To hold an ice cream cone by its paper sleeve, a gripper needs this jaw on its left finger; the right finger has its own. The datum is the upright cone's axis at grip height, where the sleeve is Ø26.4 mm, growing 0.3 mm per mm upward and ending 21 mm higher. The finger ends in a steel tongue 8.8 mm high, centred on grip height, lying 2.3 to 7.7 mm left of the cone's axis and ending 18.3 mm behind it. Its two upright M3 threads are 29 and 22.5 mm behind the axis, and the finger's cross-bar fills the space beyond 32.8 mm. The finger grips with 35 N and opens 15 mm. Staff remove the jaw for washing; 1,000 are made a year.

A wafer breaks under point loads, so the jaw holds the cone in a matching tapered half-seat, 20 mm high. At 35 N the mean pressure is about 35 / (26.4 × 20) = 0.07 MPa. The taper also keeps the cone from dropping through. Yet the grip relies on friction: on a slope of 0.15 the two jaws push the cone up with at least 2 × 35 × 0.15 = 10.5 N, far above its weight of about 0.75 N, and only a coefficient of friction above 0.15 holds it down. If a sleeve slips, the cone rises by up to 1 / 0.15 = 6.7 mm, until the jaws meet, and then stands loose in the taper, no longer gripped. The jaw faces stop 1 mm short of the middle, which leaves room to close, and the seat's lips are chamfered to spare the wafer.

A slot slides over the tongue from the front. Two M3 screws enter from below, pass through the tongue and bear in both walls of the slot. Their heads are sunk 3 mm, and the holes end blind under the top face, so drips don't run in.

Acetal is smooth, takes up little water and stands washing. But its coefficient of friction is only about 0.2 on dry steel, little above the 0.15 that the grip needs, and on a paper sleeve it is not known. So the jaws must first be tried with dry and damp sleeves and, if one slips, again with fine grooves milled round the seat. At this volume it is milled from plate, without a mould.

CAD program (build123d, mm):

```python
"""Left jaw. X is up, from grip height; Y runs left, seen from the front; Z runs forward, and the cone's axis is at Y = 0, Z = 162.5."""

from build123d import *

CLEAR = {2: 2.4, 2.5: 2.9, 3: 3.4, 4: 4.5, 5: 5.5, 6: 6.6}
TONGUE_Y = (2.3, 7.7)
TONGUE_X = 4.4
TONGUE_Z = (123.3, 144.2)
JAW_SHUT = 1
JAW_HALF = 10
JAW_LIP = 1
JAW_SCREWS = {1: (133.5, 140), -1: (133.5, 141.5)}  # left and right differ, so that a jaw fits only its own finger, taper up
JAW = [(130, 1), (179.5, 1), (179.5, 11), (171.5, 19), (146, 19), (132, 13), (130, 13)]  # z, y
CONE_Z = 162.5
CONE_TIP = -88
CONE_SLOPE = 0.15
DOWN = (Align.CENTER, Align.CENTER, Align.MAX)
CUT = Mode.SUBTRACT


def drilled(places, d, depth):
    with Locations(*places):
        Cylinder(d / 2, depth, align=DOWN, mode=CUT)


def side(y, x, z):
    """A plane square to the jaw's stroke, looking outward."""
    return Plane((x, y, z), x_dir=(0, 0, 1), z_dir=(0, y, 0))


def cone_r(x):
    return (x - CONE_TIP) * CONE_SLOPE


JAW_SEAT, JAW_HOLE, JAW_SLOT_CORNER = -7, 18, 2.1  # the screws bear in both walls of the slot
JAW_SLOT_END = TONGUE_Z[1] + JAW_SLOT_CORNER


def jaw_outline():
    with BuildSketch() as plan:
        Polygon(*JAW, align=None)
        fillet([v for v in plan.vertices() if v.Y > 10 and v.X > 140], 4)
    return plan.sketch


screws = JAW_SCREWS[1]

with BuildPart() as part:
    extrude(Plane((JAW_HALF, 0, 0), x_dir=(0, 0, 1), z_dir=(-1, 0, 0)) * jaw_outline(), 2 * JAW_HALF)
    with Locations(Plane((0, 0, CONE_Z), z_dir=(1, 0, 0))):
        Cone(cone_r(-JAW_HALF), cone_r(JAW_HALF), 2 * JAW_HALF, mode=CUT)
    for x in (-JAW_HALF, JAW_HALF):  # the seat's lips are chamfered, to spare the wafer
        mouth = cone_r(x) + JAW_SHUT + JAW_LIP
        with BuildSketch(Plane((x, 0, CONE_Z), x_dir=(0, 0, 1), z_dir=(-1, 0, 0))):
            Polygon((-mouth, 0), (mouth, 0), (mouth - 4, 4), (4 - mouth, 4), align=None)
    loft(ruled=True, mode=CUT)
    with BuildSketch(side(TONGUE_Y[1], 0.05, JAW_SLOT_END - 20)):  # slot for the tongue
        RectangleRounded(40, 2 * TONGUE_X + 0.1, JAW_SLOT_CORNER)
    extrude(amount=-TONGUE_Y[1], mode=CUT)
    below = [Plane((-JAW_HALF, sum(TONGUE_Y) / 2, z), z_dir=(-1, 0, 0)) for z in screws]
    drilled(below, CLEAR[3], JAW_HOLE)
    drilled(below, 5.8, JAW_HALF + JAW_SEAT)

result = part.part
```
